An operator works a small lever valve beside the handle of a lifting tool, and this part holds it on two clamps round an upright 27 mm tube. From the valve's middle, the clamps' four M5 screws come from behind at (±19, ±20), and the valve's two M4 screws from the front at (±9, 0). The clamps' faces lie 18 mm in front of the tube's axis. The valve's body is 32 mm wide and 66 mm high, and its operating head reaches 50 mm below the middle, with the stick to the left. On the right, two outlet elbows, 13 mm thick, point back past the plate at (33, ±20). A legend must be readable to the right of that head. Expect a hand's push of up to 100 N, and 60 pieces a year.

Everything this part does lies in one plane, so it is a flat plate, laser-cut from S355 and painted. At 6 mm it holds M5 and M4 threads without nuts. M4 nuts would be out of reach between plate and tube, and M5 nuts would foul the valve's body.

The upper part is 50 mm wide, which clears the elbows by 1.5 mm and is enough for the clamp screws at ±19 mm. They pass the valve's body by only 0.5 mm, so their holes are drilled in a jig. The two M4 holes lie between the clamps, where screw ends may come through: the tube is still 4.5 mm behind the plate.

The plate reaches 64 mm below the middle, past the operating head, and a wing there extends to 40 mm on the right. That leaves a field of 24 x 31 mm beside the head for the legend, away from the stick. Corners have a 3 mm radius, because hands pass close by.

CAD program (build123d, mm):

```python
"""Lever plate. It lies on the pipe clamps and carries the lever valve; the wing at its foot is for the legend."""

import math
from build123d import *

LEVER_BODY = (32, 66, 28)
LEVER_SCREWS = [(x, 0) for x in (-9, 9)]
LEVER_PLATE_T, LEVER_PLATE_FOOT, LEVER_PLATE_WING = 6, -64, 40
PIPE_CLAMP, PIPE_CLAMP_X, PIPE_CLAMP_Y = (50, 16, 18), (-19, 19), (-20, 20)


def sin(a):
    return math.sin(math.radians(a))


def cos(a):
    return math.cos(math.radians(a))


def swung(point, angle):
    """A point after it has turned about the origin."""
    return point[0] * cos(angle) - point[1] * sin(angle), point[0] * sin(angle) + point[1] * cos(angle)


def span(a, b):
    """Length and slope of the line from a to b."""
    return math.dist(a, b), math.degrees(math.atan2(b[1] - a[1], b[0] - a[0]))


PIPE_CLAMP_SCREWS = [(x, y) for x in PIPE_CLAMP_X for y in PIPE_CLAMP_Y]
DOWN = (Align.CENTER, Align.CENTER, Align.MAX)
CUT = Mode.SUBTRACT


def outline(*corners, on=Plane.XY):
    """A face whose edge runs anticlockwise round points (x, y) and circles (x, y, r); a negative r is a hollow curve."""
    circles = [(Vector(c[0], c[1]), c[2] if len(c) > 2 else 0) for c in corners]
    pairs = list(zip(circles, circles[1:] + circles[:1]))
    normals = [span((a.X, a.Y), (b.X, b.Y))[1] - math.degrees(math.acos((p - q) / (b - a).length)) for (a, p), (b, q) in pairs]
    with BuildSketch(on) as face:
        with BuildLine():
            for k, ((a, p), (b, q)) in enumerate(pairs):
                here, ahead = normals[k], normals[(k + 1) % len(pairs)]
                Line(a + swung((p, 0), here), b + swung((q, 0), here))
                if q:
                    turn = (ahead - here) % 360 - 360 * (q < 0)
                    ThreePointArc(*[b + swung((q, 0), here + turn * f) for f in (0, 0.5, 1)])
        make_face()
    return face.sketch


def drill(d, places, depth=None):
    """Plain holes in the piece that is being built, right through unless a depth is given."""
    with Locations(*places):
        if depth:
            Cylinder(d / 2, depth, align=DOWN, mode=CUT)
        else:
            Hole(d / 2)


half, top, foot, wing = PIPE_CLAMP[0] / 2, LEVER_BODY[1] / 2, LEVER_PLATE_FOOT, LEVER_PLATE_WING
with BuildPart() as plate:
    extrude(outline((3 - half, foot + 3, 3), (wing - 3, foot + 3, 3), (wing - 3, -top - 3, 3), (half + 3, 3 - top, -3), (half - 3, top - 3, 3), (3 - half, top - 3, 3)), LEVER_PLATE_T)
    drill(5, PIPE_CLAMP_SCREWS)
    drill(4, LEVER_SCREWS)

result = plate.part
```
